Each satellite antenna on the drone's nose needs a cap that keeps rain and spray off and lets the signal through.

The antenna is a cylinder 22 mm across and 35 mm high. At its foot is a disc, 28.7 mm across and 2 mm thick. It stands on a round, flat seat of the orange nose cover, 34 mm across, whose sides slope inward at 3.5 degrees. Take the centre of that seat as datum. The cap should continue the seat's sides without a step, and it mustn't touch the antenna's body, which shakes in flight.

The cap carries no load beyond a knock from a hand or a branch. It stands in full sun. Yearly need is 4,000.

Metal or carbon-filled plastic would block the signal, so the cap is plain ASA, which also keeps its colour in the sun and bonds well to a cover of the same plastic.

It is a closed cone, 34 mm across the foot and 40 mm high, and its 3.5-degree sides continue those of the seat. That slope is also ample draft, so it drops off a simple core.

The top is 2.5 mm thick and the side wall 2.35 mm. The mouth is then 29.3 mm wide, and at the height of the antenna's foot disc it has narrowed to just over 29 mm. The disc centres the cap to about 0.2 mm while the glue sets. With a side wall of 2.5 mm too, the play there would be only 0.055 mm across, and a moulded bore of this size varies by about 0.1 mm either way: a tight cap would hang on the disc, with its foot nearly 0.4 mm off the seat. So the core is 0.3 mm wider over its whole height, and even a tight cap has 0.25 mm of play. Higher up, the bore still leaves more than 1 mm round the antenna's body and 2.5 mm over its top.

The top edge is rounded to 3 mm, so a branch slides off. There are no screw holes to let water in: the ring-shaped foot is bonded to the seat.

The model, in CadQuery:

```python
"""Antenna post."""

import cadquery as cq

WALL = 2.5
POST_SEAT = 586
POST_TOP = 626
POST_D = 34
POST_DRAFT = 3.5
BORE_PLAY = 0.3  # lets a tight bore pass the antenna's foot disc

post = (
    cq.Workplane("XY")
    .circle(POST_D / 2)
    .extrude(POST_TOP - POST_SEAT, taper=POST_DRAFT)
    .faces(">Z")
    .edges()
    .fillet(3)
)
bore = (
    cq.Workplane("XY")
    .circle((POST_D - 2 * WALL + BORE_PLAY) / 2)
    .extrude(POST_TOP - POST_SEAT - WALL, taper=POST_DRAFT)
)

result = post.cut(bore)
```
